- Central gear of a planetary servo gearbox, ratio 7:1, with a fixed ring of 90 teeth. Measured from the end face of the input hub that carries it.
- Hub: bore 13, 10.5 deep, 26 outside; a 4 mm cross pin passes 5.5 below the face.
- Three planets on a 21.12 radius, from 8 to 24 beyond the face: 37 teeth, normal module 0.8, 20°, left-hand helix 10°, shift −0.4.
- The carrier leaves a bore of 16 round it, ending 29 beyond the face.
- It is fed in blind between the planets, turning into mesh.
- 20.6 N m in both directions at 3,000 rpm, and 41 N m in a stop.
- Each of its teeth meets all three planets in turn, so they work hardest of all.

With 90 ring teeth, 7:1 needs a sun of 15. A profile shift of +0.4 answers the planets' and thickens these small teeth. Flank pressure may reach 1,250 MPa by estimate, so it is 16MnCr5: turned, hobbed, case-hardened all over, with ground flanks.

Teeth and shank are one piece, since the root circle is only 10.8 mm and leaves no wall for a bore. The neck between them is 10.7 mm, just under the roots, so hob and wheel can run out. Neither may be more than 50 mm across, or it cuts into the thicker shank before it clears the teeth. The neck sees 16 × 20.6 N m / (π × 10.7³) = 86 MPa, and a 10 mm radius eases it into the shank.

The shank is 0.04 mm oversize. At a friction of 0.12 the press fit holds about 70 N m, and the cross pin secures it.

The sun twists under load, so its flanks are eased by 0.008 mm toward the hub. A tapered nose finds the way between the planets.

The model, in build123d:

```python
"""Sun. Cut on its own shank; the rounded neck lets hob and wheel run out, and is case-hardened with the teeth.

The piece stands on its shank's end at z = 0, so the hub's end face is at z = 10.5. Names that end in _Z are heights above
the motor face, from which the hub's end face is at 71.
"""

import math
from build123d import *

EDGE = 0.3
LEAD_IN, LONG_LEAD_IN = 0.5, 0.8
PRESS_FIT = 0.04  # goes on to the sun's shank
SHOULDER_FILLET = 0.8
MODULE, PRESSURE_ANGLE, HELIX = 0.8, 20, 10
SUN_TEETH = 15
PLANET_TEETH = 37
RING_TEETH = 90
SHIFT = 0.4  # in modules; it goes on to the sun and comes off the planets
SUN_D, PLANET_D, RING_D = (MODULE * teeth / math.cos(math.radians(HELIX)) for teeth in (SUN_TEETH, PLANET_TEETH, RING_TEETH))
SUN_TIP_D = SUN_D + 2 * MODULE * (1 + SHIFT)
THINNING = 0.004
GEAR_Z, GEAR_W = 79, 16
SUN_EASING = 0.008
HUB_END_Z = 71
SUN_SHANK_D = 13
SUN_Z = 60.5
SUN_NECK_D, SUN_NECK_Z, SUN_NECK_FILLET = 10.7, 74, 10
SUN_FACE_Z, SUN_NOSE_Z, SUN_END_Z = GEAR_Z - EDGE, 96.8, 98.8  # the nose finds the way between the planets
SUN_GAP_Z = SUN_FACE_Z - SHOULDER_FILLET
CROSS_PIN_D = 4
CROSS_PIN_Z = 65.5


def outline(base, *corners):
    """A turned outline as (diameter, height over base). A corner is (diameter, height), with its chamfer as a third size."""
    points = []
    for k, (d, z, *chamfer_size) in enumerate(corners):
        if not chamfer_size:
            points.append((d, z - base))
            continue
        for other in (corners[k - 1], corners[k + 1]):
            share = chamfer_size[0] / math.hypot((other[0] - d) / 2, other[1] - z)
            points.append((d + (other[0] - d) * share, z + (other[1] - z) * share - base))
    return points


def half_section(points, fillets=None):
    """The sketch to revolve. fillets: a radius for each corner (diameter, height) that is rounded."""
    with BuildSketch(Plane.XZ) as section:
        with BuildLine():
            Polyline([(d / 2, z) for d, z in points], close=True)
        make_face()
        for (d, z), radius in (fillets or {}).items():
            fillet(section.vertices().sort_by_distance((d / 2, z, 0))[0], radius)
    return section.sketch


def polar(r, angle):
    return r * math.cos(math.radians(angle)), r * math.sin(math.radians(angle))


def half_tooth(module, teeth, r, helix, shift):
    """Half the angle that an outer involute tooth spans at radius r, square to the axis."""
    slant, flank = math.cos(math.radians(helix)), math.tan(math.radians(PRESSURE_ANGLE))
    pressure = math.atan(flank / slant)
    roll = math.acos(min(1, module * teeth / 2 / slant * math.cos(pressure) / r))
    return math.degrees((math.pi / 2 + 2 * shift * flank) / teeth + math.tan(pressure) - pressure - math.tan(roll) + roll)


def gap_section(flank, root_r):
    """A tooth gap about +x, from the points of one flank, which begin at the round root."""
    other = [(x, -y) for x, y in flank]
    with BuildSketch() as gap:
        with BuildLine():
            Spline(other)
            Line(other[-1], flank[-1])
            Spline(flank[::-1])
            ThreePointArc(flank[0], (root_r, 0), other[0])
        make_face()
    return gap.sketch


def twisted(section_at, pitch_d, helix, width):
    """Carries a tooth gap along its helix from z = 0 to width, and a little past both ends."""
    twist = math.degrees(math.tan(math.radians(helix)) / (pitch_d / 2))
    steps = 2 + int(abs(twist) * width / 10)
    heights = [-EDGE + (width + 2 * EDGE) * k / steps for k in range(steps + 1)]
    sections = [section_at(z).moved(Location((0, 0, z), (0, 0, twist * z))) for z in heights]
    with BuildPart() as gap:
        loft(sections)
    return gap.part


def tooth_gap(module, teeth, thinning, helix, width, shift=0, easing=lambda z: 0):
    """One gap of an outer gear, from its round root to beyond the tips. At z = 0 it lies on +x. easing: what comes off each flank at a height."""
    pitch_r = module * teeth / 2 / math.cos(math.radians(helix))
    radii = [pitch_r + module * (shift - 1 + 2.2 * k / 5) for k in range(6)]

    def section_at(z):
        play = math.degrees((thinning / 2 + easing(z)) / pitch_r)
        flank = [polar(r, 180 / teeth - half_tooth(module, teeth, r, helix, shift) + play) for r in radii]
        return gap_section(flank, pitch_r + module * (shift - 1.25))

    return twisted(section_at, 2 * pitch_r, helix, width)


SUN_SECTION = outline(
    SUN_Z,
    (0, SUN_Z), (SUN_SHANK_D + PRESS_FIT, SUN_Z, LEAD_IN), (SUN_SHANK_D + PRESS_FIT, HUB_END_Z), (SUN_NECK_D, SUN_NECK_Z),
    (SUN_NECK_D, SUN_FACE_Z), (SUN_TIP_D, SUN_FACE_Z), (SUN_TIP_D, GEAR_Z + GEAR_W), (SUN_NECK_D, SUN_NOSE_Z),
    (SUN_NECK_D, SUN_END_Z, LONG_LEAD_IN), (0, SUN_END_Z))
SUN_FILLETS = {(SUN_NECK_D, SUN_NECK_Z - SUN_Z): SUN_NECK_FILLET, (SUN_NECK_D, SUN_FACE_Z - SUN_Z): SHOULDER_FILLET}

free_end = GEAR_Z + GEAR_W - SUN_GAP_Z
gap = tooth_gap(MODULE, SUN_TEETH, THINNING, HELIX, SUN_NOSE_Z - SUN_GAP_Z, SHIFT, lambda z: SUN_EASING * ((free_end - z) / GEAR_W) ** 2)
with BuildPart() as sun:
    revolve(half_section(SUN_SECTION, SUN_FILLETS), Axis.Z)
    with Locations((0, 0, SUN_GAP_Z - SUN_Z)), PolarLocations(0, SUN_TEETH):
        add(gap, mode=Mode.SUBTRACT)
    with Locations(Plane.YZ), Locations((0, CROSS_PIN_Z - SUN_Z)):
        Hole(CROSS_PIN_D / 2)

result = sun.part
```
